This part closes the filter chamber of a vacuum ejector and comes off by hand. It fills a notch across the front of the 16 mm thick body, 33 mm high and 7 mm deep with 2.3 mm corner radii; the chamber's 12 x 25 mm mouth opens in the middle of the notch floor. On that centre an M4 bolt with a 12 mm knob and a 4 x 1 mm O-ring pulls the part in, and a rubber ring 0.8 mm wide, 1.2 mm thick and 13.2 x 26.2 mm outside seals it to the floor. The filter sleeve, 7.1 x 20.1 mm inside, must be centred; it ends 4.1 mm behind the body's front, against a 2 mm thick rubber ring of 9.4 x 22.4 mm. Blow-off air reaches 0.25 MPa, but the part must hold the full supply pressure of 0.7 MPa on 330 mm², or 230 N. Conditions are dry, oil-free air and 5 to 50 °C; 30,000 a year.

A cover that breaks under 230 N flies off, so it is injection-moulded in PC, which is tough and yields before it shatters. Oil-free air also spares PC from stress cracking.

- **Floor:** 2.5 mm thick, which squeezes the filter's rubber ring by 0.4 mm. Beyond the knob the pressure bends it with 0.7 x 13.2 x 7.1² / 2 = 230 N mm. The 16 mm wide floor alone would carry that at 14 MPa, and the side walls help.
- **Bolt hole:** the O-ring's recess is 1.3 mm deep. A boss behind it leaves 3.7 mm of plastic there instead of 1.2 mm.
- **Gasket groove:** 1.1 mm wide and 1 mm deep, so the ring is squeezed by 0.2 mm when the cover meets the notch floor.
- **Prongs:** two cones, 6.7 mm across, enter the filter with 0.2 mm play a side. Their tapered tips lift it onto the axis as the cover goes in. They are cross-shaped ribs, because solid ones would sink in moulding.

The cover is 32.85 mm high, so it slips into the notch by hand.

The model, in FreeCAD:

```python
"""Filter cover."""

import math

import FreeCAD as App
import Part
from FreeCAD import Vector

THICK = 16
EDGE = 0.4
DRAFT = 0.5  # on the mouldings' sides
RING_GROOVE = 1.3
NOTCH_L = 7
NOTCH_H = 33
NOTCH_R = 2.3
CHAMBER_W = 12
CHAMBER_H = 25
CHAMBER_R = 4
ELEMENT_GAP = 1.45
ELEMENT_T = 1
COVER_WALL = 2.5
ELEMENT_PLAY = 0.2
PRONG_X = 9
PRONG_TIP = 15
BOLT_D = 4
X_AXIS = Vector(1, 0, 0)


def span(size):
    return -size / 2, size / 2


def outline(x, u, v, r=0):
    """A rectangle over u in y and v in z, with corners of radius r."""
    (y0, y1), (z0, z1) = u, v
    if not r:
        corners = [(y0, z0), (y1, z0), (y1, z1), (y0, z1), (y0, z0)]
        return Part.makePolygon([Vector(x, y, z) for y, z in corners])
    k = r * (1 - math.sqrt(0.5))  # from a corner's sides to the middle of its arc
    points = [
        (y0 + r, z0), (y1 - r, z0), (y1 - k, z0 + k),
        (y1, z0 + r), (y1, z1 - r), (y1 - k, z1 - k),
        (y1 - r, z1), (y0 + r, z1), (y0 + k, z1 - k),
        (y0, z1 - r), (y0, z0 + r), (y0 + k, z0 + k),
    ]
    points = [Vector(x, y, z) for y, z in points]
    edges = []
    for i in range(0, 12, 3):
        a, b, middle, c = points[i], points[i + 1], points[i + 2], points[(i + 3) % 12]
        edges.append(Part.LineSegment(a, b).toShape())
        edges.append(Part.Arc(b, middle, c).toShape())
    return Part.Wire(edges)


def pad(start, end, u, v, r=0, taper=0):
    """A block along x; with a taper it narrows toward its end."""
    if not taper:
        return Part.Face(outline(start, u, v, r)).extrude(Vector(end - start, 0, 0))
    inset = abs(end - start) * math.tan(math.radians(taper))
    end_u = (u[0] + inset, u[1] - inset)
    end_v = (v[0] + inset, v[1] - inset)
    end_r = r - inset if r else 0
    return Part.makeLoft([outline(start, u, v, r), outline(end, end_u, end_v, end_r)], True, True)


def boss(start, end, d):
    return Part.makeCylinder(d / 2, end - start, Vector(start, 0, 0), X_AXIS)


def turn(corners):
    """Revolves (diameter, x) corners about x."""
    points = [Vector(x, d / 2, 0) for d, x in corners]
    return Part.Face(Part.makePolygon(points + points[:1])).revolve(Vector(0, 0, 0), X_AXIS, 360)


def chamber_outline(margin):
    return span(CHAMBER_W + 2 * margin), span(CHAMBER_H + 2 * margin), CHAMBER_R + margin


inside = CHAMBER_W - 2 * (ELEMENT_GAP + ELEMENT_T + ELEMENT_PLAY)

# two of these ribbed cones lift the element onto the cover's axis
prong = turn([(0, COVER_WALL), (inside, COVER_WALL), (inside - 0.12, PRONG_X), (2.4, PRONG_TIP), (0, PRONG_TIP)])
for u in ((0.55, inside), (-inside, -0.55)):
    for v in ((0.55, inside), (-inside, -0.55)):
        prong = prong.cut(pad(PRONG_TIP, COVER_WALL, u, v, 0, DRAFT))
prong = prong.removeSplitter()

cover = pad(EDGE, 0, span(THICK), span(NOTCH_H - 0.15), 0, 45)
cover = cover.fuse(pad(EDGE, NOTCH_L, span(THICK), span(NOTCH_H - 0.15), 0, DRAFT)).removeSplitter()
end_edges = [e for e in cover.Edges if e.BoundBox.XMin > NOTCH_L - 0.01 and e.BoundBox.YLength > THICK / 2]
cover = cover.makeFillet(NOTCH_R + 0.1, end_edges)

# gasket groove
groove = pad(NOTCH_L - 1, NOTCH_L, *chamber_outline(0.95))
groove = groove.cut(pad(NOTCH_L - 1, NOTCH_L, *chamber_outline(-0.15)))  # the groove's inner wall
cover = cover.cut(groove)

cover = cover.cut(pad(NOTCH_L, COVER_WALL, *chamber_outline(0.25 - ELEMENT_GAP), DRAFT))
cover = cover.cut(pad(NOTCH_L, NOTCH_L - 0.5, *chamber_outline(0.55 - ELEMENT_GAP), 35))  # lead-in
cover = cover.fuse(boss(COVER_WALL, 5, inside - 0.3)).removeSplitter()
for z in span(CHAMBER_H - CHAMBER_W):
    cover = cover.fuse(prong.translated(Vector(0, 0, z))).removeSplitter()
cover = cover.cut(boss(0, 5, BOLT_D + 0.2))
cover = cover.cut(boss(0, RING_GROOVE, BOLT_D + 1.7))

result = cover.removeSplitter()
Part.show(result)
```
